- Shares one rod's pull between four straps that curl a toy hand's fingers, and takes the return spring's push.
- Datum at rest: knuckle line y = 0, hand's centreline x = 0, parting z = 0, palm side +z.
- Straps at x = ±7.75 and ±23.25: eyes 7.4 wide, 1.5 thick, with 4.2 holes at y = -9.5, undersides at z = 0.
- Rod: 1.8 wire at x = 3.8. Its hook lies at y = -15 and turns to -x for 8 mm, bend radius 3.6, axis z = 0.
- Spring: 6 diameter at x = -4.6, z = -2.8. It bears at y = -24, pushing to +y.
- Guides: walls 12.0 apart about x = -4.6, tops z = -2.6, floor z = -5.9.
- Ribs above at z = 1.7, at x = 0 and -9.25; between them free to z = 5 behind y = -26.5.
- Slides 18 mm to -y. The hand's inside half-width is 29 at y = -15, 26 at -32, 17 at -45.
- One strap may carry 97 N alone. 200,000 a year.

With 97 N on the strap at x = -23.25, the yoke wants to turn about the rod, 27 mm away. A tail 31 mm long and 11.6 mm wide takes that on the guides with 97 x 27/31 = 84 N at each end.

The rest is a flat crossbar, 2.4 mm thick, its ends cut back because the hand narrows. Four pegs, 4 mm thick and 1.5 mm high, carry the straps at 97/12.6 = 7.7 MPa in shear. They are chamfered so that the eyes drop on. A groove 2 mm wide follows the rod's hook and is open on top, so the arm is simply laid in.

The tail is hollow underneath and arches over the spring. Its mouth flares by 1 mm to gather the coils. A raised roof, 7 mm wide, fits between the two ribs above. A 1 mm chamfer under the tail's end helps it slide on to the floor.

All of this moulds in ABS.

CAD program (FreeCAD, mm):

```python
"""Yoke. Crossbar with a peg for each strap; its long tail guides it and cups the spring."""

import FreeCAD as App
import Part
from FreeCAD import Vector
from math import atan, cos, pi, radians, sin, tan

WALL = 2
PLAY = 0.2
HALF = 8  # depth of a shell at handle, wrist and knuckles
ROD_D, ROD_X = 1.8, 3.8
ROD_BEND, HOOK_L = 3.6, 8
PALM_W = 63
FINGER_PITCH = 15.5
FINGERS = {"Little": (25.5, 43, 53.5, 62), "Ring": (29, 50, 62, 72.5),
           "Middle": (30.5, 54, 65.5, 76), "Index": (27.5, 47.5, 58.5, 69)}  # the two webs, the screw and the end
FINGER_X = {name: (k - 1.5) * FINGER_PITCH for k, name in enumerate(FINGERS)}
STRAP_W = 6
STRAP_Z = 1.5
EYE_D = 7.4
EYE_T = 1.5
PEG_D = 4
PEG_Y = -9.5
YOKE_Y, YOKE_REAR, YOKE_T, YOKE_HOOK = -10, -24, 2.4, -15
TAIL_END = -41
TAIL_BACK = -5.7
RAIL_T = 2.5
ROOF_W, ROOF_FRONT, LEAD_IN = 7, -28, 1  # the tail's raised roof over the spring, and the chamfers at its end
SPRING_D = 6
SPRING_X, SPRING_Z, SPRING_ROOM = -4.6, -2.8, 6.6
SPRING_ROOF = SPRING_Z + SPRING_ROOM / 2


def drafted(x, y, root, height):
    """A block that narrows from the limits x and y at its root; a negative height points down."""
    inset = abs(height) * tan(radians(0.6))
    low, high = (0, inset) if height > 0 else (inset, 0)
    bottom, top = sorted((root, root + height))
    # a wedge narrows along its Y, which is then turned up to Z
    wedge = Part.makeWedge(x[0] + low, bottom, -y[1] + low, -y[1] + high, x[0] + high,
                           x[1] - low, top, -y[0] - low, -y[0] - high, x[1] - high)
    return wedge.rotated(Vector(0, 0, 0), Vector(1, 0, 0), 90)


def rib(x, y, z):
    """A drafted rib between two pairs of limits, from its crest z[0] to its root z[1]."""
    height = z[0] - z[1]
    spread = height * tan(radians(0.6))
    return drafted((x[0] - spread, x[1] + spread), (y[0] - spread, y[1] + spread), z[1], height)


def hook_plan(width, z=0):
    """A band along the rod's upper hook."""
    side = width / 2
    end = ROD_X - HOOK_L - 2 * PLAY
    bend_x, bend_y = ROD_X - ROD_BEND, YOKE_HOOK - ROD_BEND

    def middle(radius):
        return Vector(bend_x + radius * cos(pi / 4), bend_y + radius * sin(pi / 4), z)

    shank = [Vector(ROD_X - side, bend_y, z), Vector(ROD_X - side, YOKE_REAR, z),
             Vector(ROD_X + side, YOKE_REAR, z), Vector(ROD_X + side, bend_y, z)]
    tip = [Vector(bend_x, YOKE_HOOK + side, z), Vector(end, YOKE_HOOK + side, z),
           Vector(end, YOKE_HOOK - side, z), Vector(bend_x, YOKE_HOOK - side, z)]
    return Part.Face(Part.Wire([
        Part.makePolygon(shank),
        Part.Arc(shank[-1], middle(ROD_BEND + side), tip[0]).toShape(),
        Part.makePolygon(tip),
        Part.Arc(tip[-1], middle(ROD_BEND - side), shank[0]).toShape(),
    ]))


def hook_groove():
    return hook_plan(ROD_D + PLAY, -(ROD_D + PLAY) / 2).extrude(Vector(0, 0, HALF))


def arch(y, grow=0):
    """The section of the spring's room at y, with its walls and roof moved out by grow."""
    half = SPRING_ROOM / 2
    foot = half + HALF * tan(radians(1))
    lean = atan((foot - half) / (SPRING_ROOF + HALF))
    foot += grow / cos(lean)
    half += grow * (1 / cos(lean) - tan(lean))
    roof = SPRING_ROOF + grow
    radius = SPRING_D / 2 + grow
    centre = half + radius * (tan(lean) - 1 / cos(lean))

    def on_arc(side, angle):
        return Vector(SPRING_X + side * (centre + radius * cos(angle)), y, roof - radius + radius * sin(angle))

    middle = (lean + pi / 2) / 2
    walls = [on_arc(-1, lean), Vector(SPRING_X - foot, y, -HALF),
             Vector(SPRING_X + foot, y, -HALF), on_arc(1, lean)]
    top = [on_arc(1, pi / 2), on_arc(-1, pi / 2)]
    return Part.Wire([
        Part.makePolygon(walls),
        Part.Arc(walls[-1], on_arc(1, middle), top[0]).toShape(),
        Part.LineSegment(top[0], top[1]).toShape(),
        Part.Arc(top[1], on_arc(-1, middle), walls[0]).toShape(),
    ])


def spring_cup():
    """The spring's room in the yoke's tail: an arch, whose flared mouth gathers the coils."""
    flare = LEAD_IN + PLAY
    start = TAIL_END + LEAD_IN
    room = Part.Face(arch(start)).extrude(Vector(0, YOKE_REAR - TAIL_END, 0))
    mouth = Part.makeLoft([arch(start), arch(start - flare, flare)], True, True)
    limits = rib((-PALM_W, PALM_W), (TAIL_END - PLAY / 2, YOKE_REAR), (SPRING_ROOF + LEAD_IN + PLAY, -HALF))
    return room.fuse(mouth).common(limits)


reach, cup = 1.5 * FINGER_PITCH + STRAP_W / 2, SPRING_ROOM / 2
left, right = SPRING_X - cup - RAIL_T, SPRING_X + cup + RAIL_T
pegs = [(x, PEG_Y) for x in FINGER_X.values()]

outline = [(reach, YOKE_Y), (-reach, YOKE_Y), (-reach, YOKE_Y - 3.5), (left + 1, YOKE_REAR - 2),
           (right - 1, YOKE_REAR), (ROD_X + HOOK_L, YOKE_REAR), (reach, YOKE_Y - 3.5)]
outline = Part.makePolygon([Vector(x, y, -YOKE_T) for x, y in outline + outline[:1]])
yoke = Part.Face(outline).extrude(Vector(0, 0, YOKE_T))
corners = [e for e in yoke.Edges if e.BoundBox.ZLength > YOKE_T / 2
           and e.CenterOfMass.y < YOKE_Y - 1 and abs(e.CenterOfMass.x) > ROD_X + HOOK_L - 1]
yoke = yoke.makeFillet(3, corners)

eyes = [Part.makeCylinder(EYE_D / 2, YOKE_T, Vector(x, y, -YOKE_T)) for x, y in pegs]
posts = [Part.makeCylinder(PEG_D / 2, EYE_T, Vector(x, y, 0)) for x, y in pegs]
yoke = yoke.multiFuse(eyes).multiFuse(posts).removeSplitter()
yoke = yoke.makeChamfer(2 * PLAY, [e for e in yoke.Edges if e.BoundBox.ZMin > EYE_T - 0.01])

for width, front, height in ((right - left, YOKE_Y, TAIL_BACK), (right - left, YOKE_REAR + RAIL_T, STRAP_Z),
                             (ROOF_W, ROOF_FRONT, SPRING_ROOF + RAIL_T)):
    yoke = yoke.fuse(drafted((SPRING_X - width / 2, SPRING_X + width / 2), (TAIL_END, front), 0, height))
yoke = yoke.removeSplitter()
tail_edge = min(yoke.Edges, key=lambda e: (round(e.CenterOfMass.z, 3), e.CenterOfMass.y))
yoke = yoke.makeChamfer(LEAD_IN, [tail_edge])  # the tail rides up on to the wrist's floor

yoke = yoke.cut(spring_cup())
yoke = yoke.cut(rib((SPRING_X - cup, SPRING_X + cup), (YOKE_REAR + RAIL_T, YOKE_Y - RAIL_T), (-YOKE_T, -HALF)))
yoke = yoke.fuse(hook_plan(ROD_D + 2 * WALL).extrude(Vector(0, 0, STRAP_Z))).removeSplitter()
yoke = yoke.cut(hook_groove()).removeSplitter()

result = yoke
Part.show(result)
```
